A cabinet door must stop by itself at 110 degrees. This part links the door's top to a fixed bracket above it.

Datum: the door's pivot axis at the height of the door's top, door shut; x along the door, y towards the cabinet, z up, mm.
- Fixed screw at (80, 7.5), hanging from the bracket's underside at z 5.6.
- Door screw at (380, 7.5), standing on a nut head at z 0.8. It moves with the door.
- Both have a shoulder 6 in diameter and 2.5 long, under a head 10 in diameter and 1.3 high.
- The shut door hides the part; the door ends at x 517.
- Load: 100 N on the handle, 396 from the pivot, against the stop.
- Indoor use with damp cleaning. 300 a year.

With the door at 110 degrees the two screws are 419.5 mm apart; shut, they are 300 mm apart. A flat strip with a slot covers both, and the slot's end is the stop. Its centres run from 295 to 419.3 mm, so the shut door has 5 mm to spare.

At the stop the strip's line passes 66 mm from the pivot, so it pulls with 100 × 396 / 66 = 600 N. I take 304 stainless, 20 × 2 mm, laser cut with rounded corners.

The screws hold the strip at different heights, so it steps by 2.3 mm over a 12 mm length close to the fixed end, well before the slot. That joggle is the most loaded place: 600 × 2.3 / 13.3 in bending plus 600 / 40 in tension, 119 MPa in all. Hole and slot are 6.3 mm wide for the 6 mm shoulders. The strip is 439 mm long, and lies inside the shut door's length.

CAD program (OpenSCAD, mm):

```openscad
/* Door stay, placed as with the door shut. The origin is on the fixed screw's axis, level with the top of the door's nut head: (80, 7.5, 0.8) from the brief's datum. */

$fn = 96;

PIVOT_OUT = 21;
DOOR_SWING = 110;
WASHER_T = 1.6;
PIN_COLLAR_T = 4;
CORNER_R = 4;
// its two screws, from the pivot and from the door's back; its tail keeps clear of the fingers in the handle
STAY_ANCHOR = 80;
STAY_SLIDER = 380;
STAY_OUT = 13.5;
STAY_W = 20;
STAY_T = 2;
STAY_HOLE = 6.3;
STAY_JOGGLE = 12;
STAY_SPARE = 5;
SHOULDER_D = 6;
SHOULDER_L = 2.5;
STAY_NUT_HEAD = 0.8;
eps = 0.01;

// Turns under the upper bracket; the door's screw runs in its slot, whose end stops the door
back = PIVOT_OUT - STAY_OUT;
reach = norm([
    STAY_SLIDER * cos(DOOR_SWING) + back * sin(DOOR_SWING) - STAY_ANCHOR,
    back * cos(DOOR_SWING) - STAY_SLIDER * sin(DOOR_SWING) - back
]);
start = STAY_SLIDER - STAY_ANCHOR - STAY_SPARE;
end = reach - (STAY_HOLE - SHOULDER_D) / 2;
low = STAY_T / 2;
high = STAY_T / 2 + PIN_COLLAR_T + WASHER_T - SHOULDER_L - STAY_NUT_HEAD;
half = STAY_T / 2;

// Bends, with a centreline radius of 1.5 * STAY_T
inner = STAY_T;
outer = 2 * STAY_T;
bend_r = 1.5 * STAY_T;
bend = atan2(high - low, STAY_JOGGLE);
setback = bend_r * tan(bend / 2);
high_centre = [STAY_W - setback, high - bend_r];
low_centre = [STAY_W + STAY_JOGGLE + setback, low + bend_r];

function arc(centre, r, from, to, steps = 8) = [
    for (i = [0:steps])
        let (a = from + (to - from) * i / steps)
            centre + r * [cos(a), sin(a)]
];

module side() {
    left = -STAY_W / 2 - eps;
    right = end + STAY_W / 2 + eps;
    polygon(concat(
        [[left, high + half]],
        arc(high_centre, outer, 90, 90 - bend),
        arc(low_centre, inner, 270 - bend, 270),
        [[right, low + half], [right, low - half]],
        arc(low_centre, outer, 270, 270 - bend),
        arc(high_centre, inner, 90 - bend, 90),
        [[left, high - half]]
    ));
}

module outline() {
    offset(r = 2 * CORNER_R)
        offset(delta = -2 * CORNER_R)
            translate([-STAY_W / 2, -STAY_W / 2])
                square([end + STAY_W, STAY_W]);
}

module holes() {
    circle(d = STAY_HOLE);
    hull()
        for (x = [start, end])
            translate([x, 0])
                circle(d = STAY_HOLE);
}

intersection() {
    rotate([90, 0, 0])
        linear_extrude(STAY_W + 2 * eps, center = true)
            side();
    translate([0, 0, -eps])
        linear_extrude(high + half + 2 * eps)
            difference() {
                outline();
                holes();
            }
}
```
